The cap closes the rear of a hosed-down air cylinder and mounts it. Zero is the cap's joint with the barrel; "in" means towards the piston.

- Barrel: 45 mm outside, ending 0.2 mm in, so that the cap seats on the liner alone; 43.2 mm seal bore around 2.5 mm in, for an O-ring of 1.5 mm cord; M43 x 0.75 female thread from 3.5 to 9 mm in.
- Liner: 40 mm inside, 42 mm outside, ending 11 mm in. The cap clamps it with 4.7 kN.
- Air from round the liner enters its bore through 12.6 mm² or more.
- A rubber ring, 15 to 25 mm across, strikes the cap 13.5 mm in, with 3.2 kN. A 10 mm screw head then reaches up to 5.1 mm past that face.
- Bracket, in a row 12.5 mm apart: M12 x 1.25 bolt entering 12 mm; central 7 mm peg, 2 mm high; 10 mm dowel, 8 mm high.
- Rear face at most 15 mm out, leak-tight; proof pressure 15 bar; 2,000 a year.

Nothing may leak through the mounting face, so all three holes are blind, and the bolt's hole sets the thickness. It is tapped 16 mm deep and drilled to 18.5 mm, with its point at 21.7 mm. A rear face 12.5 mm out makes the cap 26 mm thick and leaves 4.3 mm of metal ahead of the point.

I turn it from 303 bar for easy cutting and wash resistance, then mill the holes and notches. The thread runs out into the O-ring groove, so one groove does both jobs. A shoulder 11 mm in seats the liner, and a 39.95 mm spigot centres it.

Four notches, 8 mm wide, start 9 mm in, 2 mm beyond the liner's end, and lead air round it. The gap alone offers them 4 x 8 x 0.6 = 19 mm². They stop 16 mm from the axis, outside the rubber's landing.

A pocket 12 mm across and 5.5 mm deep clears the screw head by 0.4 mm at worst. The outside has no spanner flats; the mounting holes hold the cap for tightening.

The model, in FreeCAD:

```python
"""Rear cap."""

import math
import FreeCAD as App
import Part
from FreeCAD import Vector

BODY_D = 45
CAP_L = 12.5
SEAM_CHAMFER = 0.1
CAP_CHAMFER = 1
EDGE = 0.3  # small chamfers inside
BORE, LINER_D = 40, 42
BARREL_BORE = 43.2  # leaves an air gap of 80 mm2 round the liner
SLIP = 0.05  # play of the cap in barrel and liner, on diameter
SPIGOT_D = BORE - SLIP
GLAND_DEPTH = 1.2
GLAND_W = 2
DRILL_POINT = 118
END_THREAD = 43
CAP_RING_AT = 2.5
END_THREAD_TO = 9
END_CHAMFER = (END_THREAD - LINER_D) / 2
LINER_SEAT, CAP_SPIGOT_L = 11, 13.5
NOTCHES, NOTCH_W, NOTCH_TURN = 4, 8, 45  # lead the air round the liner's end
POCKET_D, POCKET_DEPTH = 12, 5.5  # clears the piston screw even with the bumper pressed flat
REAR_OFFSET = 12.5
M12 = 12
M12_DRILL = 10.8
FIXING_MOUTH = 13.5
FIXING_DEPTH, FIXING_DRILL_DEPTH = 16, 18.5
CENTRE_D, CENTRE_MOUTH, CENTRE_DEPTH = 7, 8.6, 2.5
DOWEL_D, DOWEL_MOUTH = 10, 11.2
DOWEL_DRILL, DOWEL_DEPTH, DOWEL_DRILL_DEPTH = 9.8, 10, 11
FIXING, CENTRE, DOWEL = (0, REAR_OFFSET), (0, 0), (0, -REAR_OFFSET)


def turned(outline, at=(0, 0)):
    """Revolves an outline of (diameter, z) corners about the z axis of a place."""
    points = [Vector(d / 2, 0, z) for d, z in outline]
    section = Part.Face(Part.makePolygon(points + points[:1]))
    body = section.revolve(Vector(0, 0, 0), Vector(0, 0, 1), 360)
    return body.translated(Vector(at[0], at[1], 0))


def band(d0, d1, z, width):
    """Outline of a plain ring or groove."""
    return [(d0, z), (d1, z), (d1, z + width), (d0, z + width)]


def gland(sealed_d, middle, way=-1):
    """Outline of the O-ring groove that seals on a bore, or with way = 1 on a rod."""
    return band(sealed_d + way * 2 * GLAND_DEPTH, sealed_d, middle - GLAND_W / 2, GLAND_W)


def drill_point(d):
    return d / 2 / math.tan(math.radians(DRILL_POINT / 2))


def blind_hole(mouth, steps):
    """Outline of a countersunk hole, from its (diameter, depth) steps; the last ends in the drill's point."""
    top = (mouth - steps[0][0]) / 2
    outline = [(0, 0), (mouth, 0)]
    for d, depth in steps:
        outline += [(d, top), (d, depth)]
        top = depth
    return outline + [(0, top + drill_point(steps[-1][0]))]


def measured_from(start, way, outline):
    return [(d, start + way * z) for d, z in outline]


fixing = blind_hole(FIXING_MOUTH, [(M12, FIXING_DEPTH), (M12_DRILL, FIXING_DRILL_DEPTH)])
centre = blind_hole(CENTRE_MOUTH, [(CENTRE_D, CENTRE_DEPTH)])
dowel = blind_hole(DOWEL_MOUTH, [(DOWEL_D, DOWEL_DEPTH), (DOWEL_DRILL, DOWEL_DRILL_DEPTH)])

cap = turned([(0, CAP_L), (BODY_D - 2 * CAP_CHAMFER, CAP_L), (BODY_D, CAP_L - CAP_CHAMFER), (BODY_D, SEAM_CHAMFER), (BODY_D - 2 * SEAM_CHAMFER, 0),
              (BARREL_BORE - SLIP, 0), (BARREL_BORE - SLIP, -CAP_RING_AT), (END_THREAD, -CAP_RING_AT), (END_THREAD, END_CHAMFER - END_THREAD_TO),
              (LINER_D, -END_THREAD_TO), (LINER_D, -LINER_SEAT), (SPIGOT_D, -LINER_SEAT), (SPIGOT_D, EDGE - CAP_SPIGOT_L), (SPIGOT_D - 2 * EDGE, -CAP_SPIGOT_L), (0, -CAP_SPIGOT_L)])
cap = cap.cut(turned(gland(BARREL_BORE, -CAP_RING_AT)))
cap = cap.cut(turned(band(0, POCKET_D, -CAP_SPIGOT_L, POCKET_DEPTH)))
for hole, place in ((fixing, FIXING), (centre, CENTRE), (dowel, DOWEL)):
    cap = cap.cut(turned(measured_from(CAP_L, -1, hole), place))

# notch along x, round at its inner end and open outwards
r, inner, outer = NOTCH_W / 2, BORE / 2, BORE / 2 + NOTCH_W
a = Vector(inner, -r, -END_THREAD_TO)
b = Vector(inner, r, -END_THREAD_TO)
c = Vector(outer, r, -END_THREAD_TO)
d = Vector(outer, -r, -END_THREAD_TO)
notch_outline = Part.Wire([
    Part.Arc(a, Vector(inner - r, 0, -END_THREAD_TO), b).toShape(),
    Part.makeLine(b, c),
    Part.makeLine(c, d),
    Part.makeLine(d, a),
])
notch = Part.Face(notch_outline).extrude(Vector(0, 0, END_THREAD_TO - CAP_SPIGOT_L))
for i in range(NOTCHES):
    cap = cap.cut(notch.rotated(Vector(0, 0, 0), Vector(0, 0, 1), NOTCH_TURN + i * 360 / NOTCHES))

result = cap.removeSplitter()
Part.show(result)
```
